Technicians take the side panels off a robot by lowering them 10 mm and pulling them away, with the deck above still in place. Each 3 mm aluminium panel needs two hooks near its top that hold it in against a fixed rail. The rail's upright leg is 5 mm thick, lies flat against the panel's inner face and ends at a lower edge; take that edge as the datum. The hook's outer face sits 0.7 mm deep in a shallow seat in the panel, and no screw may show outside. Someone may pull outward with 100 N at each hook. A light bar ends 20 mm to one side of the hook's middle. 400 hooks are wanted yearly.

No screw may show, so the hook is bonded into the panel's seat, and it needs area: 30 × 22 mm gives 660 mm². It is sawn and milled from 6061, 10 mm thick there. Its 30 mm length keeps 5 mm from the light bar.

Above the bonded part a tongue goes up behind the rail. It is 4 mm thick and starts 6 mm from the bonded face. With that face 0.7 mm inside the panel, the rail's 5 mm leg has 0.3 mm of play.

The tongue is 10 mm high and its root lies 1 mm below the rail's edge, so 9 mm overlaps. Lowering the panel by 10 mm frees it with 1 mm to spare.

A pull of 100 N at the very tip bends the root with 1 N m, or 12.5 MPa. The tip has a 1.5 mm chamfer on the side toward the rail, which leads it in.

The part in build123d (millimetres):

```python
"""Panel hook, drawn lying flat: y goes up the robot and z out toward the side panel.

The face at z = 10 is bonded to the panel, and the tongue goes up behind the rail, whose lower edge is at y = 23.
"""

from build123d import *

HOOK = (30, 32, 10)
HOOK_TONGUE = (10, 4)
CENTRE = ((0, 0),)


def block(dx, dy, z0, z1, at=CENTRE, r=0, mode=Mode.ADD):
    with BuildSketch(Plane.XY.offset(z0)) as plan:
        with Locations(*at):
            RectangleRounded(dx, dy, r) if r else Rectangle(dx, dy)
    extrude(plan.sketch, z1 - z0, mode=mode)


def pocket(dx, dy, z0, z1, at=CENTRE, r=0):
    block(dx, dy, z0, z1, at, r, Mode.SUBTRACT)


(length, height, t), (tongue, tongue_t) = HOOK, HOOK_TONGUE
with BuildPart() as hook:
    block(length, height, 0, t, [(0, height / 2)])
    pocket(length, tongue, tongue_t, t, [(0, height - tongue / 2)])
    chamfer(hook.edges().filter_by(Axis.X).group_by(Axis.Y)[-1].sort_by(Axis.Z)[-1], 1.5)

result = hook.part
```
